This is the output half of a small gearbox's flat case, and it bolts to the customer's machine. Positions are x, y from the output axis; depths are from the joint face; all in mm.

- Other half: outline 127 × 86.4, left end at x −46.3. M5 screws reach 10.5 deep at (−38.8, ±27), (23.6, ±37), (73, ±35.6). Dowels 3.175 × 19.05 stand 9.3 proud at (−41, −37.5), (75, 14).
- Output bearing, (0, 0): 28.575 outside, 13.06 to 21 deep, flange 31.1 × 1.57 at its inner end. Tight, held both ways, 910 N.
- Pinion bearing, (45.6, 0): 15.875 outside, 6.8 to 11.8 deep, sliding, 125 N.
- Greased gears: 75.1 and 19.9 across, to 6.2 deep. The larger one's hub, 20 across, reaches the output bearing.
- Host: 1/4-20 UNC screws in both long edges.
- Dry room; 200 a year.

At 200 a year I mill it from 6061-T6. Both bearing seats, the gear pocket and the dowel holes open to the joint face, so one set-up cuts them all and holds the 45.6 mm centres.

The pinion bearing sets the thickness: 14 mm leaves a 1.8 mm floor behind its relief. The output bearing reaches 21 mm, so only there does the plate grow, into a boss 42 mm across with a 6.7 mm wall round the seat. The bearing's flange rests on a step, and a groove in the 31.75 mm bore takes a standard retaining ring behind it.

The pocket clears the wheel by 0.95 mm and leaves 4.7 mm of wall at the long edges. That is too thin for a mounting thread, so the edge holes sit at x = ±32.5 and 57.9, where there is metal for a 13.5 mm drilling. The case screws thread straight into the plate.

The model, in FreeCAD:

```python
"""Output plate."""

import math

import FreeCAD as App
import Part
from FreeCAD import Vector

INCH = 25.4
M5 = (5.0, 0.8)
UNC_QUARTER = (INCH / 4, INCH / 20)
R4 = (INCH / 4, INCH * 5 / 8, 4.98, 0, 0, 8.6)
R8 = (INCH / 2, INCH * 9 / 8, 7.94, 0, 0, 17.6)
FR8 = (*R8[:3], 31.1, 1.57, R8[5])
HOUSING_PRESS = 0.015
SEAT_PLAY = 0.015
FRONT_SEAT = FR8[1] - HOUSING_PRESS
NOSE_SEAT = R4[1] + SEAT_PLAY
CLIP_BORE, CLIP_GROOVE_D, CLIP_GROOVE_W, CLIP_T, CLIP_PLAY = INCH * 5 / 4, 33.8, 1.42, 1.27, 0.05
WHEEL_FACE, PINION_FACE = INCH / 4, 7.0
CENTRES = 45.6
CASE_L, CASE_H, CASE_R = 127.0, 86.4, 0.8
CASE_LEFT = -46.3
OUTPUT_PLATE_T = 14.0
BOSS_D, BOSS_L = 42.0, 7.0  # on the output face: it sets the output bearings 22 apart
EDGE_BREAK, LEAD_IN = 0.3, 0.4
CASE_SCREWS = [(x, side * y) for x, y in ((-38.8, 27.0), (23.6, 37.0), (73.0, 35.6)) for side in (1, -1)]
MOUNT_X = (-32.5, 32.5, 57.9)  # 1/4-20 UNC in the upper edge, and in the lower one
MOUNT_DRILL, MOUNT_SINK = 5.1, 7.6
MOUNT_THREAD, MOUNT_DEPTH = 10.0, 13.5
DOWELS = [(-41.0, -37.5), (75.0, 14.0)]
DOWEL_L = INCH * 3 / 4
DOWEL_PRESS = 3.15
DOWEL_PROUD = 9.3
DOWEL_PRESS_DEPTH = DOWEL_L - DOWEL_PROUD + 1
WHEEL_ROOM_D, PINION_ROOM_D, ROOM_BLEND = 77.0, 37.0, 4.0
FLANGE_NUT_Z = 8.8
HUB_LAND = 0.4
OUTPUT_FACE_Z = -OUTPUT_PLATE_T
BOSS_FACE_Z = OUTPUT_FACE_Z - BOSS_L
FRONT_BEARING_Z, REAR_BEARING_Z = BOSS_FACE_Z + FR8[2], FLANGE_NUT_Z - R8[2]
FLANGE_SEAT_Z = FRONT_BEARING_Z - FR8[4]
CLIP_GROOVE_Z = FRONT_BEARING_Z + CLIP_T + CLIP_PLAY - CLIP_GROOVE_W
WHEEL_Z = REAR_BEARING_Z - HUB_LAND - WHEEL_FACE
PINION_Z, PINION_GAP = WHEEL_Z - (PINION_FACE - WHEEL_FACE) / 2, 0.6
NOSE_BEARING_Z = PINION_Z - PINION_GAP
OUTPUT_FLOOR_Z = NOSE_BEARING_Z
NOSE_SEAT_Z, NOSE_RELIEF_Z, NOSE_RELIEF_D = NOSE_BEARING_Z - R4[2], -12.2, 13.0


def gear_room():
    """The pocket for wheel, pinion and grease"""
    wheel_r, pinion_r = WHEEL_ROOM_D / 2, PINION_ROOM_D / 2
    to_wheel, to_pinion = wheel_r + ROOM_BLEND, pinion_r + ROOM_BLEND
    x = (CENTRES**2 + to_wheel**2 - to_pinion**2) / (2 * CENTRES)
    blend = Vector(x, math.sqrt(to_wheel**2 - x**2), 0)
    pinion = Vector(CENTRES, 0, 0)
    start = blend * (wheel_r / to_wheel)
    end = pinion + (blend - pinion) * (pinion_r / to_pinion)
    inward = (start + end) * 0.5 - blend
    middle = blend + inward * (ROOM_BLEND / inward.Length)
    upper = [start, middle, end]
    lower = [Vector(p.x, -p.y, 0) for p in upper]
    arcs = [
        Part.Arc(upper[0], upper[1], upper[2]),
        Part.Arc(upper[2], Vector(CENTRES + pinion_r, 0, 0), lower[2]),
        Part.Arc(lower[2], lower[1], lower[0]),
        Part.Arc(lower[0], Vector(-wheel_r, 0, 0), upper[0]),
    ]
    return Part.Face(Part.Wire([a.toShape() for a in arcs]))


def rims(part, z, diameters):
    """The round edges of these diameters that lie at height z."""
    return [e for e in part.Edges if isinstance(e.Curve, Part.Circle) and abs(e.Curve.Center.z - z) < 1e-6 and any(abs(2 * e.Curve.Radius - d) < 1e-6 for d in diameters)]


def bore(diameter, depth, x=0, y=0):
    """A cylinder from the inner face down to this depth."""
    return Part.makeCylinder(diameter / 2, depth, Vector(x, y, -depth))


plate = Part.makeBox(CASE_L, CASE_H, OUTPUT_PLATE_T, Vector(CASE_LEFT, -CASE_H / 2, OUTPUT_FACE_Z))
plate = plate.makeFillet(CASE_R, [e for e in plate.Edges if e.BoundBox.ZLength > 1])
plate = plate.makeChamfer(EDGE_BREAK, [e for e in plate.Edges if e.BoundBox.ZLength < 0.01])
plate = plate.fuse(Part.makeCylinder(BOSS_D / 2, BOSS_L, Vector(0, 0, BOSS_FACE_Z))).removeSplitter()
plate = plate.cut(gear_room().extrude(Vector(0, 0, OUTPUT_FLOOR_Z)))
plate = plate.cut(bore(CLIP_BORE, -FLANGE_SEAT_Z))
plate = plate.cut(bore(FRONT_SEAT, -BOSS_FACE_Z))
plate = plate.cut(Part.makeCylinder(CLIP_GROOVE_D / 2, CLIP_GROOVE_W, Vector(0, 0, CLIP_GROOVE_Z)))
plate = plate.cut(bore(NOSE_SEAT, -NOSE_SEAT_Z, CENTRES))
plate = plate.cut(bore(NOSE_RELIEF_D, -NOSE_RELIEF_Z, CENTRES))
for x, y in CASE_SCREWS:
    plate = plate.cut(bore(M5[0], OUTPUT_PLATE_T, x, y))
for x, y in DOWELS:
    plate = plate.cut(bore(DOWEL_PRESS, DOWEL_PRESS_DEPTH, x, y))
plate = plate.removeSplitter()
plate = plate.makeChamfer(LEAD_IN, rims(plate, OUTPUT_FLOOR_Z, (CLIP_BORE, NOSE_SEAT)) + rims(plate, FLANGE_SEAT_Z, (FRONT_SEAT,)) + rims(plate, BOSS_FACE_Z, (FRONT_SEAT, BOSS_D)))
plate = plate.makeChamfer(EDGE_BREAK, rims(plate, 0, (DOWEL_PRESS,)))
for x in MOUNT_X:
    for side in (1, -1):
        mouth, inward = Vector(x, side * CASE_H / 2, -OUTPUT_PLATE_T / 2), Vector(0, -side, 0)
        plate = plate.cut(Part.makeCone(MOUNT_SINK / 2, 0, MOUNT_SINK / 2, mouth, inward))
        plate = plate.cut(Part.makeCylinder(UNC_QUARTER[0] / 2, MOUNT_THREAD, mouth, inward))
        plate = plate.cut(Part.makeCylinder(MOUNT_DRILL / 2, MOUNT_DEPTH, mouth, inward))

result = plate.removeSplitter()
Part.show(result)
```
